We need the body of a rack power strip, 4,000 a year. It carries a row of plastic outlet modules that slide in from one end, and it is earthed.

Take depth from the front face and width from the centre line. The end plates stand 947 mm apart, with 3.2 mm screw holes at ±19.5, 22.5 deep. The modules reach ±20.8. Their side grooves run from 2.2 to 5.9 deep, with floors at ±17.7 at most. Beads at ±19.4 to ±20.8 reach 4.0 deep into these grooves. Behind the row, covers and a 0.5 mm film need room to 43.5 deep.

An M4 clinch stud goes through the rear, 9 mm from the cord end and 10 mm off centre. The rack leaves 50 mm of width and 55 of depth.

A snagged cord pulls one 35 mm module sideways with 150 N at the face. Mass: 0.9 kg at most.

The modules want the same section over the whole length, so I extrude it in 6063-T6, saw it, drill it and anodise it. A plain channel in 1 mm steel would weigh 0.99 kg; this one weighs about 0.6.

The channel is 45 x 45 mm with 1.5 mm walls, 42 mm apart inside, which leaves the modules 0.2 mm a side. The rails are 1.5 mm thick with fronts 4.2 deep, and their tips stand at ±18.

A sideways pull would spread an open channel. Each rail therefore has a lip 1.2 mm thick that runs forward to 2.4 deep, and the beads hook behind it. Both walls now share the 150 N. With 75 N at 42 mm, spread over about 118 mm, the wall sees 3,150 / 44 = 71 MPa.

Two ports with a 2.3 mm bore take 2.9 mm tapping screws for the plates. They are slit open, so the die needs no closed hollow. The stud gets a 4 mm hole.

CAD program (FreeCAD, mm):

```python
"""Housing."""

import FreeCAD as App
import Part
from FreeCAD import Vector

PANEL_L, BLANK_L, END_BLANK_L = 128, 25, 8.5
TAKE_UP = 1.5  # the modules butt; this room at the far plate is for their tolerance and warmth
C19_COUNT, C19_PITCH, C19_START = 4, 56, PANEL_L  # IEC 60320 sheet J
C13_COUNT, C13_PITCH = 16, 35  # IEC 60320 sheet F
C13_START = C19_START + C19_COUNT * C19_PITCH + BLANK_L
LENGTH = C13_START + C13_COUNT * C13_PITCH + END_BLANK_L + TAKE_UP
SIDE, WALL = 45, 1.5
INNER = SIDE / 2 - WALL
RAIL_AT, RAIL_W, LIP_H, LIP_T = 4.2, 3, 1.8, 1.2  # depth of the rails' front and their reach; a lip turns forward at each tip
PORT_Y, PORT_R, PORT_GAP, PILOT = 19.5, 2.4, 1.2, 2.3  # screw ports for ST2.9
STUD_X = 9
STUD_Y = 10
STUD_D = 4


def long_edges(shape):
    return [e for e in shape.Edges if abs(e.Length - LENGTH) < 0.01]


# section on YZ: y: depth, z: up
housing = Part.makeBox(LENGTH, SIDE, SIDE, Vector(0, 0, -SIDE / 2))
housing = housing.makeFillet(
    1, [e for e in long_edges(housing) if e.CenterOfMass.y > SIDE - 0.01]
)
cavity = Part.makeBox(LENGTH, SIDE - WALL, 2 * INNER, Vector(0, 0, -INNER))
housing = housing.cut(cavity)

along = Vector(LENGTH, 0, 0)
for s in (-1, 1):
    tip = INNER - RAIL_W
    rail = Part.Face(Part.makePolygon([
        Vector(0, RAIL_AT, s * INNER),
        Vector(0, RAIL_AT + WALL, s * INNER),
        Vector(0, RAIL_AT + WALL, s * tip),
        Vector(0, RAIL_AT - LIP_H, s * tip),
        Vector(0, RAIL_AT - LIP_H, s * (tip + LIP_T)),
        Vector(0, RAIL_AT, s * (tip + LIP_T)),
        Vector(0, RAIL_AT, s * INNER),
    ])).extrude(along)

    p1 = Vector(0, SIDE / 2 - PORT_R, s * INNER)
    p2 = Vector(0, SIDE / 2 - PORT_R, s * PORT_Y)
    p3 = Vector(0, SIDE / 2, s * (PORT_Y - PORT_R))
    p4 = Vector(0, SIDE / 2 + PORT_R, s * PORT_Y)
    p5 = Vector(0, SIDE / 2 + PORT_R, s * INNER)
    port = Part.Face(Part.Wire([
        Part.LineSegment(p1, p2).toShape(),
        Part.Arc(p2, p3, p4).toShape(),
        Part.LineSegment(p4, p5).toShape(),
        Part.LineSegment(p5, p1).toShape(),
    ])).extrude(along)

    pilot = Part.makeCylinder(
        PILOT / 2, LENGTH, Vector(0, SIDE / 2, s * PORT_Y), Vector(1, 0, 0)
    )
    gap = Part.makeBox(
        LENGTH, PORT_GAP, 2 * PORT_R,
        Vector(0, SIDE / 2 - PORT_GAP / 2, s * (PORT_Y - PORT_R) - PORT_R),
    )
    housing = housing.fuse(rail).fuse(port).cut(pilot).cut(gap)

housing = housing.removeSplitter()
housing = housing.makeFillet(0.4, [
    e for e in long_edges(housing)
    if e.CenterOfMass.y < SIDE / 4 or abs(abs(e.CenterOfMass.z) - INNER) < 0.01
])

stud_hole = Part.makeCylinder(
    STUD_D / 2, WALL, Vector(STUD_X, SIDE, STUD_Y), Vector(0, -1, 0)
)

result = housing.cut(stud_hole)
Part.show(result)
```
